- Upright wall of a sample injector: two level rotary valves on its right face, their motor drives on its left. 600 a year.
- Datum: left face x 0, front edge of the base y 0, top of the base z 0.
- The 2.5 mm base has two slots 14.2 x 2.7 at x 1.25, y 22 and 76. Left of x 8 it ends at y 99.
- Valve axes: y 30, z 190 and 267. Each valve has an 18 mm spigot that passes the wall and is centred by the drive's mount behind, and four M3 screws on a 13 mm radius at 45 degrees.
- Each drive weighs 0.6 kg; centres of mass 45 mm (upper) and 75 mm (lower) left of the wall.
- A 1.6 mm tube crosses the wall near y 68, z 103; another rises from the upper valve at x 40.5.
- Instrument's M4 fixing on top: x 13, y 70, z 309. Cable strip at the same height: two M4 screws at x 13, y 95 and 107.

The lower drive gives 5.9 N x 75 mm = 440 N mm. Over a 60 mm wide strip of 2.5 mm sheet, less the 18.3 mm hole in it, that is only 10 MPa, so stiffness matters more than strength. I laser-cut 5052, which takes a bend at a radius of one thickness, and fold two 22 mm flanges: one down the front from z 45 upward, one along the top. The top flange carries the instrument's fixing and the strip at z 309, and both flanges end well short of the tube at x 40.5. A slot under the front flange's foot relieves its bend.

The spigot holes are 18.3 mm, because the drive's mount does the centring and the wall must not fight it. Two 14 mm tabs drop into the base's slots and place the wall for joining. The foot stops at y 99 with the base, and the edge slopes up behind it. A 48 mm window passes the tube. The two strip holes are 5.4 mm for pressed-in M4 nuts, as the sheet is thin for a thread.

CAD program (FreeCAD, mm):

```python
"""Valve wall. Upright plate with a front and a top flange; it carries the two level valves."""

import math
import FreeCAD as App
import Part
from FreeCAD import Vector

CLEAR = {2.5: 2.9, 3: 3.4, 4: 4.5}
CLINCH = {3: (4.2, 6.3, 1.5), 4: (5.4, 7.9, 2)}  # hole, body, height
SHEET = 2.5
EAR_DEEP = 99
CHASSIS_DEEP = 118
HOST_HOLE = 5  # for the host's M4 or No. 8 screws
WALL_FRONT, WALL_TOP, FLANGE, FLANGE_FOOT, WALL_HEEL = 2, 309, 22, 45, 5
WALL_TABS = (22, 76)
TAB_LONG = 14
TUBE_WINDOW, TUBE_WINDOW_AT = 48, (77, 97)
SHELF_Y = 101
SHELF_WIDE = 24
SHELF_SCREWS = [(13, SHELF_Y + s * SHELF_WIDE / 4) for s in (-1, 1)]
WALL_HOST_AT = (13, 70)  # the host holds the wall's top too
VALVE_Y, SYRINGE_Z, INJECT_Z = 30, 190, 267
VALVE_CIRCLE = 13
WALL_PILOT_HOLE = 18.3


def circle(radius, angles):
    return [(radius * math.cos(math.radians(a)), radius * math.sin(math.radians(a))) for a in angles]


def line(a, b):
    return Part.LineSegment(a, b).toShape()


def arc(a, b, c):
    return Part.Arc(a, b, c).toShape()


def strip(corner, inward, leg):
    """Section of a bent sheet, bent at an inner radius of one thickness.

    The flange runs along x from the outer corner, the other leg runs inward.
    """
    def at(x, depth):
        return corner + Vector(x, 0, 0) + inward * depth

    outer = bend - bend * math.sqrt(0.5)
    inner = bend - SHEET * math.sqrt(0.5)
    return Part.Face(Part.Wire([
        line(at(FLANGE, 0), at(bend, 0)),
        arc(at(bend, 0), at(outer, outer), at(0, bend)),
        line(at(0, bend), at(0, leg)),
        line(at(0, leg), at(SHEET, leg)),
        line(at(SHEET, leg), at(SHEET, bend)),
        arc(at(SHEET, bend), at(inner, inner), at(bend, SHEET)),
        line(at(bend, SHEET), at(FLANGE, SHEET)),
        line(at(FLANGE, SHEET), at(FLANGE, 0)),
    ]))


def slot(y, z, separation, height):
    """Slot along y through the plate, centred on (y, z)."""
    a, b, r = y - separation / 2, y + separation / 2, height / 2
    outline = Part.Wire([
        line(Vector(0, a, z - r), Vector(0, b, z - r)),
        arc(Vector(0, b, z - r), Vector(0, b + r, z), Vector(0, b, z + r)),
        line(Vector(0, b, z + r), Vector(0, a, z + r)),
        arc(Vector(0, a, z + r), Vector(0, a - r, z), Vector(0, a, z - r)),
    ])
    return Part.Face(outline).extrude(Vector(SHEET, 0, 0))


def plate_hole(d, y, z):
    return Part.makeCylinder(d / 2, SHEET, Vector(0, y, z), Vector(1, 0, 0))


MOUNT_SCREWS = circle(VALVE_CIRCLE, range(45, 360, 90))

mid, bend, crown = SHEET / 2, 2 * SHEET, WALL_TOP - 2.5 * SHEET
front = WALL_FRONT + bend

outline = [(WALL_FRONT + 1, 0), (EAR_DEEP, 0), (CHASSIS_DEEP, WALL_HEEL), (CHASSIS_DEEP, crown), (front, crown), (front, FLANGE_FOOT), (WALL_FRONT + 1, FLANGE_FOOT)]
points = [Vector(0, y, z) for y, z in outline]
plate = Part.Face(Part.makePolygon(points + points[:1])).extrude(Vector(SHEET, 0, 0))
tabs = [Part.makeBox(SHEET, TAB_LONG, SHEET, Vector(0, y - TAB_LONG / 2, -SHEET)) for y in WALL_TABS]

front_flange = strip(Vector(0, WALL_FRONT, FLANGE_FOOT), Vector(0, 1, 0), 2 * bend)
front_flange = front_flange.extrude(Vector(0, 0, crown - FLANGE_FOOT))
top_flange = strip(Vector(0, front + mid, WALL_TOP), Vector(0, 0, -1), WALL_TOP - crown + bend)
top_flange = top_flange.extrude(Vector(0, CHASSIS_DEEP - front - mid, 0))
# the front flange runs on to the top; the corner stays open for the two bends
front_top = Part.makeBox(FLANGE - bend - mid, SHEET, WALL_TOP - crown, Vector(bend + mid, WALL_FRONT, crown))

wall = plate.multiFuse(tabs + [front_flange, top_flange, front_top]).removeSplitter()

cuts = [slot(WALL_FRONT + 1, FLANGE_FOOT - mid, 2 * bend - SHEET, SHEET)]  # bend relief
cuts.append(plate_hole(TUBE_WINDOW, *TUBE_WINDOW_AT))
for valve_z in (SYRINGE_Z, INJECT_Z):
    cuts.append(plate_hole(WALL_PILOT_HOLE, VALVE_Y, valve_z))
    for y, z in MOUNT_SCREWS:
        cuts.append(plate_hole(CLEAR[3], VALVE_Y + y, valve_z + z))
for d, places in ((CLINCH[4][0], SHELF_SCREWS), (HOST_HOLE, [WALL_HOST_AT])):
    for x, y in places:
        cuts.append(Part.makeCylinder(d / 2, SHEET, Vector(x, y, WALL_TOP - SHEET)))

result = wall.cut(cuts).removeSplitter()
Part.show(result)
```
